This part closes the rear of a robot's forearm gearbox, carries its motor and takes in the wrist cables. Datum: centre of the gearbox's rear face; z rearward, y up.

- Gearbox: 214 mm pilot bore with an O-ring in a step at its mouth (218 mm across, 1.2 mm deep), face 262 mm across, four M8 threads at (±56, ±105).
- Central gear, z = −18 to −6. Its bearing, 50 × 65 × 7, starts at z = −4, needs axial float and takes 0.4 kN.
- Motor, 4.6 kg: axis at (−68, −32), 70 mm pilot, 80 mm flange, four M5 on a 90 mm circle, 35 mm shaft whose pinion, 39 mm across, must span the gear.
- Turning cable tube, 40 mm across, to z = 19, with a 52 × 7 seal.
- Conduit fitting M36 × 1.5, 12 mm long, from −x at y = 22, z = 51.
- Spare M8 thread from −x at y = 61, z = 39.
- Cable clamp: M5 at (0, ±37). Lid posts: M5 at (92, −58), (88, 62), (−20, 70), (−8, −62).
- Grease stays in front; water behind must drain.
- 300 a year.

The shaft length sets the floor. With the motor's face at z = 18, the 35 mm shaft ends at z = −17, just inside the gear's far edge. So the part is a thick floor with an open box behind it.

Open to the rear, it can be sand-cast in A356 without a core. The walls taper from about 7.5 mm at the floor to 5 mm at the rim, 83 mm behind the gearbox.

A 4 mm spigot centres the floor in the gearbox. The bearing seat is turned from the same side, so gear and pilot share an axis. It is 8 mm deep for a 7 mm bearing, which leaves the float. The seal sits in the floor's rear face, a step at the motor's pilot takes an O-ring, and the gearbox's own O-ring seals against the flange. The pinion's 44 mm hole still lets grease reach the motor's shaft, so the motor must be ordered with a shaft seal; only then does the grease stay in front.

The box is 238 mm wide. A boss thickens its wall to about 11 mm for the M36 thread. The four M8 screws stand outside the box, on the round flange. An 8 mm hole at the bottom drains it.

The part in CadQuery (millimetres):

```python
"""Motor housing."""

import math
import cadquery as cq

STOCK, DRAFT = 3, 1.2  # on machined faces of castings; degrees
SLIP = 0.04
CAST_SLIP = 0.1
PITCH = {5: 0.8}
CLEARANCE = {8: 9}
BEARINGS = {"61810": (50, 65, 7)}  # all sealed, 2RS
FACE_CORD = 1.5
SQUEEZED = 0.8
RING_STEP = (4, SQUEEZED * FACE_CORD)  # the step for a flange's O-ring: wider than the pilot, deep
FITTING_THREAD = 36


def polar(radius, angle):
    return radius * math.cos(math.radians(angle)), radius * math.sin(math.radians(angle))


J4_MOTOR_PILOT, J4_MOTOR_BOLTS_ACROSS = 70, 90
MOTOR_PILOT_HIGH = 3
BARREL = 131
MOTOR_PLATE_PILOT, MOTOR_PLATE_SCREWS = 214, [polar(119, up + a) for up in (90, 270) for a in (-28, 28)]
MOTOR_FACE, HOUSING_LONG, HOUSING_WALL, HOUSING_SPIGOT = 18, 83, 6, 4
HOUSING_WIDE, HOUSING_DOWN, HOUSING_UP = 238, -84, 92
J4_MOTOR_AT, J4_TUBE, J4_SEAL = polar(75, 205), 40, (52, 7)  # the motor stands beside the tube that leads the wrist's cables through J4
GLAND_FACE, GLAND_UP, GLAND_BACK = 123, 22, 51
LEAD_CLAMP_SCREWS, LID_SCREWS = [(0, -37), (0, 37)], [(92, -58), (88, 62), (-20, 70), (-8, -62)]


def housing_box(inset=0):
    """The box's outline, moved inward."""
    return (
        cq.Sketch()
        .push([(0, (HOUSING_UP + HOUSING_DOWN) / 2)])
        .rect(HOUSING_WIDE - 2 * inset, HOUSING_UP - HOUSING_DOWN - 2 * inset)
        .reset()
        .vertices("<Y")
        .fillet(22 - inset)
        .reset()
        .vertices(">Y")
        .fillet(40 - inset)
        .reset()
    )


def spin(points, x=0, y=0):
    """Revolves a section (radius, height) about an upright axis."""
    return cq.Workplane("XZ", origin=(x, y, 0)).polyline(points).close().revolve(360, (0, 0, 0), (0, 1, 0))


top = MOTOR_FACE + STOCK
pilot = (MOTOR_PLATE_PILOT - CAST_SLIP) / 2

# flange and spigot
housing = spin([
    (0, -HOUSING_SPIGOT),
    (pilot - 0.5, -HOUSING_SPIGOT),
    (pilot, 0.5 - HOUSING_SPIGOT),
    (pilot, 0),
    (BARREL, 0),
    (BARREL - 0.5, top),
    (0, top),
]).faces(">Z").edges().fillet(6)

# box
housing = housing.union(cq.Workplane("XY").placeSketch(housing_box()).extrude(HOUSING_LONG, taper=DRAFT))

# gland boss, with its machined face
boss = (
    cq.Workplane("YZ", origin=(-105, 0, 0))
    .polyline([
        (GLAND_UP - 32, 0),
        (GLAND_UP + 32, 0),
        (GLAND_UP + 30, GLAND_BACK + 30),
        (GLAND_UP - 30, GLAND_BACK + 30),
    ])
    .close()
    .extrude(100 - GLAND_FACE)
    .faces(">Z")
    .edges("|X")
    .fillet(29)
)
gland_face = cq.Workplane("XY").box(6, 72, HOUSING_LONG - top, centered=(False, True, False)).translate((-GLAND_FACE - 6, GLAND_UP, top))
housing = housing.union(boss).cut(gland_face)

# cast cavity and machined floor
cavity = cq.Workplane("XY", origin=(0, 0, top)).placeSketch(housing_box(HOUSING_WALL + 2)).extrude(HOUSING_LONG, taper=-DRAFT)
floor = cq.Workplane("XY", origin=(0, 0, MOTOR_FACE)).placeSketch(housing_box(HOUSING_WALL + 2.5)).extrude(2 * STOCK)
housing = housing.cut(cavity).cut(floor)

# the motor's seat, with the step for its O-ring, and the pinion's way
wider, deep = RING_STEP
motor_r = J4_MOTOR_PILOT / 2
motor_seat_end = MOTOR_FACE - MOTOR_PILOT_HIGH - 2
housing = housing.cut(spin([
    (0, -HOUSING_SPIGOT),
    (22, -HOUSING_SPIGOT),
    (22, motor_seat_end),
    (motor_r, motor_seat_end),
    (motor_r, MOTOR_FACE - deep - 0.3),
    (motor_r + 0.3, MOTOR_FACE - deep),
    (motor_r + wider / 2, MOTOR_FACE - deep),
    (motor_r + wider / 2, MOTOR_FACE),
    (0, MOTOR_FACE),
], *J4_MOTOR_AT))

# the seats of the J4 gear's bearing, which floats, and of the seal, and the tube's way
bearing_r = (BEARINGS["61810"][1] + SLIP) / 2
bearing_seat_end = BEARINGS["61810"][2] + 1 - HOUSING_SPIGOT
tube_r = J4_TUBE / 2 + STOCK
seal_r = J4_SEAL[0] / 2
housing = housing.cut(spin([
    (0, -HOUSING_SPIGOT),
    (bearing_r + 0.8, -HOUSING_SPIGOT),
    (bearing_r, 0.8 - HOUSING_SPIGOT),
    (bearing_r, bearing_seat_end),
    (tube_r, bearing_seat_end),
    (tube_r, MOTOR_FACE - J4_SEAL[1]),
    (seal_r, MOTOR_FACE - J4_SEAL[1]),
    (seal_r, MOTOR_FACE - 0.8),
    (seal_r + 0.8, MOTOR_FACE),
    (0, MOTOR_FACE),
]))

# flange screws
housing = (
    housing.copyWorkplane(cq.Workplane("XY", origin=(0, 0, top)))
    .pushPoints(MOTOR_PLATE_SCREWS)
    .cboreHole(CLEARANCE[8], 16, STOCK)
)

# M5 taps in the floor, for the motor, the lead clamp and the lid
core = 5 - PITCH[5]
drilled = 10 + 3 * PITCH[5]
tap = spin([
    (0, 0),
    (5 / 2, 0),
    (5 / 2, -10),
    (core / 2, -10),
    (core / 2, -drilled),
    (0, -drilled - core / 2 * math.tan(math.radians(20))),
])
motor_screws = [polar(J4_MOTOR_BOLTS_ACROSS / 2, 45 + k * 90) for k in range(4)]
motor_screws = [(J4_MOTOR_AT[0] + x, J4_MOTOR_AT[1] + y) for x, y in motor_screws]
for x, y in motor_screws + LEAD_CLAMP_SCREWS + LID_SCREWS:
    housing = housing.cut(tap.translate((x, y, MOTOR_FACE)))

# gland thread, side tap and drain through the walls
gland_tap = cq.Workplane("YZ", origin=(-GLAND_FACE, GLAND_UP, GLAND_BACK)).circle(FITTING_THREAD / 2).extrude(13)
side_tap = cq.Workplane("YZ", origin=(-HOUSING_WIDE / 2, GLAND_UP + 39, GLAND_BACK - 12)).circle(8 / 2).extrude(13)
drain = cq.Workplane("XZ", origin=(20, HOUSING_DOWN, top + 5)).circle(8 / 2).extrude(-(HOUSING_WALL + 3))
housing = housing.cut(gland_tap).cut(side_tap).cut(drain)

result = housing
```
